- Braces a bumper bar that sticks out to one side of its arm. Datum: the corner between the bar's rear face and the arm's side.
- The bar is a 60 × 40 mm tube, 40 high, and runs 278 mm past the arm. Its rear face is flat over the middle 28 mm of its height. At mid-height this face has two 12 mm holes, 33 and 233 mm from the arm, through which the contact strip is screwed on; they stay open.
- The arm is 72 mm wide with two 3 mm side plates, 69 mm between their middles. The side plate is solid for 70 mm behind the bar; then a window begins.
- The wheel's lugged tyre turns behind the bar, from 25 to 228 mm past the arm. At the brace's height it comes within 36 mm of the bar's rear face.
- Load: 1.25 kN pushing rearward at the bar's free end; a contact strip on the bar stops the machine on touch.
- Outdoors, near the ground, in stalks and mud.
- One per wheel, 80 a year.

Without a brace, the push at the bar's end makes 1.25 kN × 0.278 m = 348 Nm at the arm. The two thin side plates would have to take it as a pair of 5 kN forces at their welded ends.

A flat triangle in the corner spreads the near plate's share over a longer seam. The far plate still pulls with up to 5 kN; over its end of 32 × 3 mm that is 52 MPa, which S235 bears. The triangle runs 230 mm along the bar, so only 48 mm stays unsupported, and 36 mm back along the arm, well short of the window. Its slope clears the tyre's lugs by about 15 mm; a triangle as deep as the solid part of the plate would hit them. It is welded on at the top of the bar's flat, 5 mm above the screw holes. Lying flat, it works in its own plane, so 3 mm S235 is enough, the same thickness as the plates it is welded to.

It is laser cut. The thin end stops at 4 mm instead of running out to a point, which would burn away under the weld. The square corner is clipped by 6 mm along each edge. Left whole, it would land on the seam between side plate and bar, and a 3 mm seam would hold the triangle about 1.5 mm off both. The clip stays 3 mm clear of that seam along each edge, and leaves 30 mm to weld along the arm. Turned over, the same piece fits the other hand.

CAD program (build123d, mm):

```python
"""Bumper gusset. Drawn about the corner between bar and arm."""

from math import acos, sin, tan
from build123d import *

BUMPER_T = 3
BAR_GUSSET = (230, 36)
SEAM_CLIP = 6  # clears the seam between side plate and bar


def corners(points, radii, closed=True):
    """Lines through points, with an arc at each corner that has a radius."""
    stops = []
    for k, (p, r) in enumerate(zip(points, radii)):
        if not r:
            stops.append([p])
            continue
        a, b = (points[k - 1] - p).normalized(), (points[(k + 1) % len(points)] - p).normalized()
        half = acos(a.dot(b)) / 2
        stops.append([p + a * (r / tan(half)), p + (a + b).normalized() * (r / sin(half) - r), p + b * (r / tan(half))])
    edges = []
    for k, stop in enumerate(stops):
        if len(stop) == 3:
            edges.append(Edge.make_three_point_arc(*stop))
        if closed or k + 1 < len(stops):
            edges.append(Edge.make_line(stop[-1], stops[(k + 1) % len(stops)][0]))
    return Wire(edges)


def normal(points):
    return sum((a.cross(b) for a, b in zip(points, points[1:] + points[:1])), Vector()).normalized()


def outline(*points):
    """A face through (x, y) or (x, y, corner radius)."""
    if normal([Vector(*p[:2]) for p in points]).Z < 0:
        points = points[::-1]
    return Face(corners([Vector(*p[:2]) for p in points], [p[2] if len(p) > 2 else 0 for p in points]))


length, width = BAR_GUSSET
with BuildPart() as gusset:
    with BuildSketch():
        add(outline((-SEAM_CLIP, 0), (-length, 0), (-length, -4), (0, -width), (0, -SEAM_CLIP)))
    extrude(amount=BUMPER_T)

result = gusset.part
```
